At each end of a spindle housing, 116 mm outside with a 90 mm bore, a greased ball bearing has to be kept in place and sealed from clean air while its shaft turns at 1,500 rpm. The seat for this part lies 2 mm inside the housing's end face, on the bearing's outer ring, which is solid from 80 mm diameter outward, or at one end on a wave spring that covers that ring; that face has six M5 threads on a 103 mm circle, and the shaft passes through with 49 mm diameter. A turning hub lies 10 mm beyond the face, its 54 mm sleeve 7.5 mm beyond, and at one end a pulley with a 122 mm bore turns round the housing. The bearings are preloaded with 500 N; 200 pieces a year.

Nothing may rub at this speed near clean air, so the seal is a gap: a 49.5 mm bore round the 49 mm shaft, 0.25 mm a side, broken by a 2 mm wide labyrinth groove of 53 mm diameter that catches creeping grease.

A spigot 2 mm long reaches in to the outer ring and carries the 500 N. It is 89.94 mm across, which centres the bore on the housing, and hollowed to 80 mm so that it presses on the outer ring, or its spring, alone.

The flange is 6 mm thick, 1.5 mm short of the turning sleeve, and 116 mm across like the housing, so the pulley clears it. Over the screws the hub is only 4 mm away, and an M5 cap head is 5 mm high. The six screws are therefore countersunk.

Everything that matters is round, so it is turned from a sawn slice of 6061 on both sides, then drilled.

CAD program (CadQuery, mm):

```python
"""Bearing cap."""

import cadquery as cq

BEARING_BORE = 50
BEARING_D = 90
BEARING_WIDTH = 20
BEARING_Z = 40
HOUSING_D = 116
HOUSING_END = 62
CAP_T = 6
CAP_CIRCLE = 103
CLEAR = {2: 2.4, 3: 3.4, 4: 4.5, 5: 5.5, 6: 6.6, 8: 9, 10: 11, 12: 13.5}


def sunk(body, size):
    """Clearance holes for ISO 10642 heads."""
    return body.cskHole(CLEAR[size], 2 * 1.12 * size, 90)


def barrel(diameter, bottom, top):
    return cq.Workplane("XY").workplane(offset=bottom).circle(diameter / 2).extrude(top - bottom)


CAP_SPIGOT = HOUSING_END - BEARING_Z - BEARING_WIDTH
CAP_OUTSIDE = [(BEARING_D / 2 - 0.5, -CAP_SPIGOT), (BEARING_D / 2 - 0.03, 0.5 - CAP_SPIGOT), (BEARING_D / 2 - 0.03, 0), (HOUSING_D / 2, 0), (HOUSING_D / 2, CAP_T - 0.5), (HOUSING_D / 2 - 0.5, CAP_T)]
CAP_INSIDE = [(BEARING_BORE / 2 - 0.25, CAP_T), (BEARING_BORE / 2 - 0.25, 0), (BEARING_D / 2 - 5, 0), (BEARING_D / 2 - 5, -CAP_SPIGOT)]
CAP_GROOVE = (BEARING_BORE + 3, 2, 4)  # labyrinth: diameter, from, to

part = (
    cq.Workplane("XZ")
    .polyline(CAP_OUTSIDE + CAP_INSIDE)
    .close()
    .revolve(360, (0, 0, 0), (0, 1, 0))
    .cut(barrel(*CAP_GROOVE))
)
part = sunk(
    part.faces(">Z").workplane(origin=(0, 0, CAP_T)).polarArray(CAP_CIRCLE / 2, 30, 360, 6),
    5,
)

result = part
```
